- Passes the swing motor's torque to the hollow input of a robot's main reducer.
- Datum: the reducer's axis and its input face.
- The input has a spigot 129.96 mm across and eight M8 threads, 14 mm deep, on a 156 mm circle.
- It meshes with a hardened 25-tooth pinion of module 2.5 and 20° pressure angle, at 156.25 mm centres, with a reduction of 4:1. The pinion's teeth reach from 2 mm below the face to 27 mm above it.
- A bearing 150 mm across starts 28 mm above the face. M8 screw heads are 8 mm high.
- The chamber is 270 mm across and filled with grease.
- Peak torque 258 N·m at up to 500 rpm, in both directions.
- 200 needed yearly.

The ratio gives 100 teeth: 250 mm pitch diameter, 255 over the tips. Peak tooth force is 258 / 0.125 = 2,060 N. With teeth 25 mm wide, contact pressure is about 190 × 2.5 × √(2,060 / (25 × 62.5) × 1.25) = 610 MPa. That is too near the limit of soft steel for constant reversing, so I use 16MnCr5, hobbed and case hardened.

The 25 mm width lies inside the pinion's 29, so a small axial error costs no contact. The bearing above leaves no room for screw heads on top of the gear. I turn the web down to 16 mm, and the 8 mm heads sit in the 9 mm recess. Eight 9 mm holes take the screws.

Hardening moves the bore, so it is ground afterwards to 130 mm, which centres the teeth on the spigot with 0.04 mm of play. Each tooth is 0.1 mm thin for backlash.

The model, in FreeCAD:

```python
"""Centre gear."""

import math
import FreeCAD as App
import Part
from FreeCAD import Vector

EDGE = 0.5                                  # lead-in on turned pieces
CLEAR = {3: 3.4, 4: 4.5, 5: 5.5, 6: 6.6, 8: 9, 10: 11, 12: 13.5, 16: 17.5}
MODULE = 2.5
WHEEL_TEETH = 100
BACKLASH = 0.1
WHEEL_WIDE = 25
WHEEL_BORE = 130
WHEEL_PCD = 156


def polar(r, angle, z=0):
    return Vector(r * math.cos(math.radians(angle)), r * math.sin(math.radians(angle)), z)


def ring(count, pcd, start=0, z=0):
    return [polar(pcd / 2, start + 360 * k / count, z) for k in range(count)]


def lathe_solid(profile):
    """A profile of (r, z), turned about the Z axis."""
    points = [Vector(r, 0, z) for r, z in profile]
    return Part.Face(Part.makePolygon(points + points[:1])).revolve(Vector(), Vector(0, 0, 1), 360)


def gear_outline(teeth, z=0):
    """Involute teeth of 20 degrees, the first on +X."""
    pitch, pressure = MODULE * teeth / 2, math.radians(20)
    base, root, tip = pitch * math.cos(pressure), pitch - 1.25 * MODULE, pitch + MODULE

    def involute(r):
        a = math.acos(min(base / r, 1))
        return math.tan(a) - a

    def half(r):
        return math.degrees((math.pi * MODULE / 2 - BACKLASH) / (2 * pitch) + involute(pitch) - involute(r))

    def flank(points):
        curve = Part.BSplineCurve()
        curve.interpolate(points)
        return curve.toShape()

    radii = [root + (tip - root) * k / 6 for k in range(7)]
    edges = []
    for k in range(teeth):
        mid, step = 360 * k / teeth, 360 / teeth
        edges += [flank([polar(r, mid - half(r), z) for r in radii]),
                  Part.Arc(polar(tip, mid - half(tip), z), polar(tip, mid, z), polar(tip, mid + half(tip), z)).toShape(),
                  flank([polar(r, mid + half(r), z) for r in radii[::-1]]),
                  Part.LineSegment(polar(root, mid + half(root), z), polar(root, mid + step - half(root), z)).toShape()]
    return Part.Face(Part.Wire(edges))


WHEEL_TIP = MODULE * (WHEEL_TEETH / 2 + 1)
WHEEL_WEB = WHEEL_WIDE - 9
# the outer chamfers run on 1 mm past the tooth tips
WHEEL_PROFILE = [
    (WHEEL_BORE / 2 + EDGE, 0),
    (WHEEL_TIP - EDGE, 0),
    (WHEEL_TIP + 1, EDGE + 1),
    (WHEEL_TIP + 1, WHEEL_WIDE - EDGE - 1),
    (WHEEL_TIP - EDGE, WHEEL_WIDE),
    (100, WHEEL_WIDE),
    (96, WHEEL_WEB),
    (WHEEL_BORE / 2 + EDGE, WHEEL_WEB),
    (WHEEL_BORE / 2, WHEEL_WEB - EDGE),
    (WHEEL_BORE / 2, EDGE),
]

# turned half a tooth, so that the seam falls in a gap
blank = lathe_solid(WHEEL_PROFILE)
blank.rotate(Vector(), Vector(0, 0, 1), 180 / WHEEL_TEETH)

# wheel screws
for p in ring(8, WHEEL_PCD, z=-1):
    blank = blank.cut(Part.makeCylinder(CLEAR[8] / 2, WHEEL_WEB + 2, p))

teeth = gear_outline(WHEEL_TEETH, -1).extrude(Vector(0, 0, WHEEL_WIDE + 2))
gear = blank.common(teeth).removeSplitter()

result = gear
Part.show(result)
```
